A survey drone's nose deck has a hatch over its electronics. The hatch must lie flush in the deck, so something has to support its edge from inside.

Datum: s runs forward along the deck's bottom edge, y sideways from the centre.
- Deck and hatch are both 1.3 mm thick and curved alike.
- Opening: s = 50 to 438; half width 114 at s = 50, 118 at 150, 112 at 250, 92 at 350, 60 at 438.
- M3 hatch screws at s = 66, y = ±70, and a deck screw at s = 26, y = 0. Below each lies a threaded strip 10 wide; they span s = 40 to 72 and s = 20 to 64.
- A tongue 10 wide on the hatch's front edge slides forward under the deck at y = 0.
- A tray 212 wide and 139 long must pass through.
- Suction on the hatch: about 31 N.
- 150 a year.

The support has to follow a double-curved deck, so I form it from polycarbonate sheet over its own tool and rout the opening. It is 1 mm thick and lies 0.2 mm under the deck, which is the glue line. The hatch, as thick as the deck, then comes flush within 0.2 mm.

The lip reaches 6 mm inside the hatch opening. That supports the edge and still leaves 212 mm of width for the tray. Outside the opening it runs 7 mm forward and down the deck's flanks to 40 mm above the bottom edge, which gives bonding area.

At the three screws the opening leaves ears, 20 mm wide, so that each threaded strip has a surface to be bonded to. Their corners are rounded to 3.2 mm for the router. The holes are 3.4 mm. At the front a 12 mm gap cuts right through the lip and lets the hatch's tongue pass under the deck.

CAD program (build123d, mm):

```python
"""Front lip."""

import math
from bisect import bisect
from functools import cache
from itertools import accumulate
from build123d import *

POD_SKIN = 1.3
SKIRT = 3  # a skin's room runs this far past its rim
RUN_OUT = 6  # and this far past an open end
LIP_T, LIP_IN, LIP_OUT = 1, 6, 7  # a frame under the edge of a hatch's opening makes its rebate
CHINE_X = 40
CHINE_SLOPE = 8.75
TOP_LEAN = 6
PLAN = ((-750, 18), (-672, 37), (-555, 66), (-470, 87), (-390, 106), (-310, 127), (-230, 143), (-100, 150), (40, 149), (150, 145), (260, 135), (360, 119), (440, 99), (500, 74), (540, 44), (555, 23), (562, 11), (563, 9.3))  # x, half width
FORE_CROWN = ((-120, 62, 9), (-40, 69, 8), (-6, 73, 5.2), (45, 84, 2.35), (97, 94, 2.05), (206, 106, 2), (308, 102, 2), (392, 85, 2), (456, 60, 2), (500, 35, 2), (519, 19, 2), (526, 11, 2), (528, 8.5, 2))  # along the chine, height, fullness
DECK_FROM, DECK_TO = -40, 526
HATCH_SIDE = ((50, 114), (150, 118), (250, 112), (350, 92), (438, 60))  # along the chine, half width
FRONT_LIP_Z, FRONT_LIP_BOND = 40, 0.2  # its lower edge over the chine, and its glue line
FRONT_SCREW, LEDGE_SCREW_S, LEDGE_DIP = (66, 70, 4), 26, 1.4  # place of each screw, and the way its tab points from aft
TAB_W = 10
TAB_END = 6
LEDGE_L = 44


def sin(degrees):
    return math.sin(math.radians(degrees))


def cos(degrees):
    return math.cos(math.radians(degrees))


def tan(degrees):
    return math.tan(math.radians(degrees))


def twin(place, flat=False):
    """The place on the right side for a left one. The piece is its own mirror image about XZ, or, if flat, about XY."""
    plane = Plane(place)
    origin, x, z = (Vector(v.X, -v.Y, v.Z) for v in (plane.origin, plane.x_dir, plane.z_dir))
    return Location(Plane(origin, x, -z if flat else z))


def both(*places, flat=False):
    return [*places, *(twin(place, flat) for place in places)]


def spot(solid, x, y):
    """The place on top of a solid over (x, y), with z along the normal there."""
    point, normal = max(solid.find_intersection_points(Axis((x, y, 0), (0, 0, 1))), key=lambda hit: hit[0].Z)
    return Location(Plane(point, Vector(0, 1, 0).cross(normal), normal))


def along(rows, x):
    """The row at x, on smooth curves that pass through the given rows and never overshoot them."""
    k = min(max(bisect([row[0] for row in rows], x) - 1, 0), len(rows) - 2)
    step = rows[k + 1][0] - rows[k][0]
    t, values = (x - rows[k][0]) / step, []
    for i in range(1, len(rows[0])):
        rates = [(b[i] - a[i]) / (b[0] - a[0]) for a, b in zip(rows, rows[1:])]
        slopes = [rates[0], *(2 * p * q / (p + q) if p * q > 0 else 0 for p, q in zip(rates, rates[1:])), rates[-1]]
        values.append((1 + 2 * t) * (1 - t) ** 2 * rows[k][i] + t * (1 - t) ** 2 * step * slopes[k] + t * t * (3 - 2 * t) * rows[k + 1][i] + t * t * (t - 1) * step * slopes[k + 1])
    return values


def arch(half, rim, peak, fullness, lean, skirt=0):
    """Points (y, z) at even steps round half a section, from its rim over its peak; fullness 2 is an ellipse, 5 nearly square."""
    high = peak - rim
    inset = min(tan(lean) * abs(high), 0.4 * half)
    rises = [sin(k / 2) ** (2 / fullness) for k in range(181)]
    fine = [((half - inset * rise) * abs(cos(k / 2)) ** (2 / fullness), rim + high * rise) for k, rise in enumerate(rises)]
    if skirt:
        fine.insert(0, (half + tan(lean) * skirt, rim - math.copysign(skirt, high)))
    run = [0, *accumulate(math.dist(a, b) for a, b in zip(fine, fine[1:]))]
    points = []
    for s in (run[-1] * k / 10 for k in range(10)):
        i = bisect(run, s) - 1
        points.append(tuple(a + (b - a) * (s - run[i]) / (run[i + 1] - run[i]) for a, b in zip(fine[i], fine[i + 1])))
    return [*points, (0, peak), *((-y, z) for y, z in reversed(points))]


def inside(lines, x, wall):
    """A section's sizes (half width, rim, peak, fullness) at x, a wall's thickness further in."""
    (half, rim, peak, fullness), ahead, behind = lines(x), lines(x + 0.5), lines(x - 0.5)
    return half - wall * math.hypot(1, ahead[0] - behind[0]), rim, peak - math.copysign(wall * math.hypot(1, ahead[2] - behind[2]), peak - rim), fullness


def stations(lines, start, end, step):
    """Places along x, closer together where the outline turns in."""
    places = [start]
    while places[-1] < end:
        slope = abs(lines(places[-1] + 0.5)[0] - lines(places[-1] - 0.5)[0])
        places.append(places[-1] + step / (1 + 2.5 * slope + slope ** 2))
    return [start + (x - start) * (end - start) / (places[-1] - start) for x in places]


def slab(x0, x1, z0=-300, z1=300):
    return Solid.make_box(x1 - x0, 600, z1 - z0, Plane((x0, -300, z0)))


def hull(rows, lean, skirt, start, end=1000, breaks=()):
    """A smooth half body through rows (x, half width, rim, peak, fullness), cut square at its start and end; a long one is lofted in lengths."""
    wires = []
    for x, *sizes in rows:
        points = [Vector(x, y, z) for y, z in arch(*sizes, lean, skirt)]
        wires.append(Wire([Edge.make_spline(points, parameters=list(range(len(points)))), Edge.make_line(points[-1], points[0])]))
    cuts = [0, *(bisect([row[0] for row in rows], x) for x in breaks), len(rows) - 1]
    first, *rest = (Solid.make_loft(wires[a:b + 1]) for a, b in zip(cuts, cuts[1:]))
    return ((first.fuse(*rest) if rest else first) & slab(start, end)).solid()


def open_nose(room):
    """A room carried on through the hole at the nose."""
    return room.fuse(Solid.extrude(room.faces().sort_by(Axis.X)[-1], (RUN_OUT, 0, 0))).solid()


def fore_lines(s):
    return along(PLAN, CHINE_X + s * cos(CHINE_SLOPE))[0], 0, *along(FORE_CROWN, s)


@cache
def fore_body(wall=0):
    rows = [(s, *inside(fore_lines, s, wall)) for s in stations(fore_lines, DECK_FROM - 70, DECK_TO, 24)]
    return open_nose(hull(rows, TOP_LEAN, SKIRT, DECK_FROM - RUN_OUT)) if wall else hull(rows, TOP_LEAN, 0, DECK_FROM)


def side_outline(side, radius):
    """A hatch's outline from the points of its left side, with round corners."""
    with BuildSketch() as outline:
        with BuildLine():
            left = Spline(*side)
            right = Spline(*((x, -y) for x, y in side))
            Line(left @ 0, right @ 0)
            Line(left @ 1, right @ 1)
        make_face()
        fillet(outline.vertices(), radius)
    return outline.sketch


def shrunk(side, gap):
    """A hatch's side points, a gap inside those of its opening."""
    way = gap * math.copysign(1, side[-1][0] - side[0][0])
    return [(x + way * (k == 0) - way * (k == len(side) - 1), y - gap) for k, (x, y) in enumerate(side)]


def drilled(places, diameter, depth=4):
    """Holes through a skin along its normal."""
    with Locations(*places):
        Cylinder(diameter / 2, 2 * depth, mode=Mode.SUBTRACT)


@cache
def front_screw_spots():
    s, y, way = FRONT_SCREW
    return both(spot(fore_body(), s, y) * Rot(0, 0, way))


@cache
def ledge_spot():
    return spot(fore_body(), LEDGE_SCREW_S, 0) * Pos(0, 0, 0.05) * Rot(0, LEDGE_DIP, 0) * Rot(0, 0, 180)


UNDER_LIP = POD_SKIN + FRONT_LIP_BOND + LIP_T


@cache
def front_lip_opening():
    """It leaves an ear over each tab, and a gap for the hatch's tongue."""
    s, y, _ = FRONT_SCREW
    with BuildSketch() as opening:
        add(side_outline(shrunk(HATCH_SIDE, LIP_IN), 5))
        with Locations((s - TAB_END, y), (s - TAB_END, -y)):
            Rectangle(4 * TAB_END + 4, 2 * TAB_W, mode=Mode.SUBTRACT)
        with Locations((LEDGE_SCREW_S - TAB_END + LEDGE_L / 2, 0)):
            Rectangle(LEDGE_L + 4, 2 * TAB_W, mode=Mode.SUBTRACT)
        fillet([corner for corner in opening.vertices() if corner.X < s + 2 * TAB_END and abs(corner.Y) < y + 2 * TAB_W], 3.2)
        with Locations((HATCH_SIDE[-1][0], 0)):
            RectangleRounded(4 * LIP_OUT, TAB_W + 2, 4)
    return opening.sketch


with BuildPart() as lip:
    add(fore_body(POD_SKIN + FRONT_LIP_BOND) & slab(LEDGE_SCREW_S - TAB_END - 2, HATCH_SIDE[-1][0] + LIP_OUT, FRONT_LIP_Z))
    add(fore_body(UNDER_LIP), mode=Mode.SUBTRACT)
    extrude(front_lip_opening(), amount=150, dir=(0, 0, 1), mode=Mode.SUBTRACT)
    drilled([*front_screw_spots(), ledge_spot()], 3.4)

result = lip.part
```
